- Purpose: a round boss on each side of a toy robot's ankles that suggests a joint. Nothing turns.
- Seat: a flat face in the boot's wall, in a recess 19.4 mm across. Take this face as the datum, outward positive.
- The boot curves, so the recess is deepest toward the sole: about 1.9 mm on a boot's outer side and 4.2 mm on its inner. Toward the heel, and on the outer side also at the top, it runs out, and the seat stands up to 1.2 mm proud on a round pad 18.2 mm across.
- A 7.06 mm hole in the middle of the seat goes through the 1.6 mm wall, with at least 3 mm free behind it.
- The disc should stand out clearly from the boot, but no more than 5 mm above the seat.
- It is never taken off, and gets knocked against furniture and floors.
- The same piece must fit all four places: 400,000 a year.

Since the disc is round and has no top or bottom, one mould serves all four seats and nobody has to turn it the right way. It is moulded ABS, in the trim's own colour.

It is 19 mm across, 0.2 mm clear of the recess wherever that has a wall, and 3.6 mm high. Its face slopes down to 2.7 mm at the edge. On the outer sides this edge stands out of the boot's skin all round, by 0.8 mm toward the sole. On the inner sides it lies 1.5 mm below the skin there, so the disc does not stand out clearly as it should. A thicker disc is no cure: at the 5 mm allowed, its edge would reach only 4.1 mm. The boot's inner seat must move 2.3 mm outward. The recess is then 1.9 mm deep, as on the outer side, and the foot below still reaches farther out than the disc. Solid, it would cool slowly and sink in the middle of its visible face. So its back is hollowed to leave a skin of at most 2 mm, with a rim 1.8 mm wide that takes the cement. Where the seat is a pad, the disc overhangs it by 0.4 mm and 1.4 mm of the rim is cemented.

A 7 mm tubular spigot centres it. It is 1.8 mm long and so fills the whole depth of the wall, with a 0.3 mm lead-in. The spigot takes sideways knocks, as it has only 0.03 mm of room all round, far less than the disc has in the recess. Its 21 mm² of ABS bears about 400 N in shear, at 20 MPa, and the cement only has to stop the disc lifting. The outer edges are rounded, and a shallow ring in the face gives it the look of a bearing cap.

The model, in OpenSCAD:

```openscad
// Ankle disc.

$fn = 96;

LEAD = 0.3;  // chamfer on the spigot's tip
ANKLE_D = 19;
ANKLE_DISC_T = 3.6;
DISC_SPIGOT_D = 7;

r = ANKLE_D / 2;
t = ANKLE_DISC_T;
spigot = DISC_SPIGOT_D / 2;

function unit(v) = v / norm(v);

// Arc of a radius that rounds the outer corner b between a and c, counterclockwise.
function rounded(a, b, c, radius, steps = 16) =
    let (
        u = unit(a - b),
        v = unit(c - b),
        half = acos(u * v) / 2,
        centre = b + unit(u + v) * radius / sin(half),
        start = atan2(b.y - a.y, b.x - a.x) - 90,
        sweep = 180 - 2 * half
    )
    [for (i = [0 : steps])
        let (angle = start + sweep * i / steps)
        centre + radius * [cos(angle), sin(angle)]];

back = [
    [0, t - 2], [spigot - 1.2, t - 2], [spigot - 1.1, -1.8],
    [spigot - LEAD, -1.8], [spigot, LEAD - 1.8], [spigot, 0],
    [spigot + 0.1, t - 2], [r - 1.9, t - 2], [r - 1.8, 0], [r, 0]
];

rim = [r - 0.1, t - 0.9];
shoulder = [r - 2, t];
front = [[5.2, t], [4.6, t - 0.7], [2.8, t - 0.7], [2.4, t - 0.3], [0, t - 0.3]];

module disc() {
    rotate_extrude()
        polygon(concat(
            back,
            rounded([r, 0], rim, shoulder, 0.6),
            rounded(rim, shoulder, front[0], 1),
            front
        ));
}

disc();
```
